- Hidden backing that keeps a soft, chewable sole in a baby toy's foot.
- Datum: middle of the soft sole's lower edge.
- The sole is 37.8 mm high. Its half width is 11 mm at height 4.8, 13.6 at 11.8, 14.6 at 23.3 and 13.5 at 32.8. It is 2.3 mm thick and is formed directly on this part.
- The foot has a groove all round, 1.75 mm wide, reaching 1.6 mm beyond the sole's outline. The foot's opening in front of it is 0.1 mm larger than the sole all round.
- The foot closes round the part from both sides.
- A child, or a 90 N test pull, tugs at the soft sole. It must neither peel off nor leave the foot.
- Two per toy: 300,000 a year.

Soft plastic alone would fold and pull out of the groove, so the core is a stiff ABS plate, 1.6 mm thick. It follows the sole's outline 1.4 mm further out, and its rim overlaps the foot's opening by 1.3 mm all round.

The soft plastic bonds to ABS in the mould, but a bond can peel. Eight holes back it up. They are 2.6 mm across at the front and widen to 4.4 mm at the back, so the soft plastic fills them as rivets with heads. If the bond failed, they would carry 90/(8 x 5.3) = 2.1 MPa under an even pull. A tug at the lower or upper edge falls on the nearest two, though: 90/(2 x 5.3) = 8.5 MPa, about where a soft TPE tears. The rivets alone therefore don't secure the sole, and the bond must hold. The TPE has to be a grade made to bond to ABS, and moulded soles must pass the 90 N pull at an edge before the toy is released.

The heads end flush with the back. The plate therefore stays flat on both sides, and its mould needs the impression and its pins in one half only.

CAD program (CadQuery, mm):

```python
"""Sole core. The origin lies 4.2 below the brief's datum, on the face of the soft sole's tread; y points up, z out of the foot."""

from itertools import accumulate, pairwise
from math import dist
import cadquery as cq

SOLE_D = 58.5
SOLE = [(0, 4.2), (6.5, 5.2), (11, 9), (13.6, 16), (14.6, 27.5), (13.5, 37), (10.7, 40.4), (6, 41.6), (0, 42)]
SOLE_CORE = (54.6, 56.2, 1.4)  # the stiff plate that a sole is moulded on: from, to, beyond the sole
SOLE_RIVETS = [(4.5, 9.5), (9.5, 18.5), (10.5, 27.5), (7.5, 37)]  # across (both sides), height
SOLE_RIVET_D = (2.6, 4.4)  # under the tread, at the back


def smooth(points, ends, like=None):
    """A fair curve through the points, with those directions at its ends; curves like the same one loft evenly."""
    own, run = ([0, *accumulate(dist(a, b) for a, b in pairwise(row))] for row in (points, like or points))
    return cq.Edge.makeSpline(
        [cq.Vector(*p) for p in points],
        tangents=[cq.Vector(*e).normalized() * (own[-1] / run[-1]) for e in ends],
        parameters=run,
        scale=False,
    )


def sole_line(beyond):
    """The right half of the sole's outline, so far beyond its edge."""
    points, out = [cq.Vector(*p) for p in SOLE], []
    for k, p in enumerate(points):
        if k == 0:
            along = cq.Vector(1, 0)
        elif k == len(points) - 1:
            along = cq.Vector(-1, 0)
        else:
            along = ((p - points[k - 1]).normalized() + (points[k + 1] - p).normalized()).normalized()
        q = p + along.cross(cq.Vector(0, 0, 1)) * beyond
        out.append((q.x, q.y))
    return out


def sole_face(beyond):
    right = sole_line(beyond)
    edges = [smooth([(s * x, z) for x, z in right], ((s, 0), (-s, 0)), SOLE) for s in (1, -1)]
    return cq.Sketch().face(cq.Wire.assembleEdges(edges)).clean()


def sole_rivets():
    """Where the soft plastic runs through the core, into countersinks on its back."""
    d0, d1, _ = SOLE_CORE
    neck, head = (d / 2 for d in SOLE_RIVET_D)
    rivet = (
        cq.Workplane("XZ")
        .polyline([(0, 0), (head, 0), (head - 0.02, 0.4), (neck, d1 - d0), (0, d1 - d0)])
        .close()
        .revolve(360, (0, 0, 0), (0, 1, 0))
    )
    return [rivet.translate((s * x, z, d0 - SOLE_D)) for x, z in SOLE_RIVETS for s in (1, -1)]


def make_sole_core():  # its rim lies in the foot's groove
    d0, d1, beyond = SOLE_CORE
    core = cq.Workplane("XY", origin=(0, 0, d0 - SOLE_D)).placeSketch(sole_face(beyond)).extrude(d1 - d0)
    for rivet in sole_rivets():
        core = core.cut(rivet)
    return core


result = make_sole_core()
```
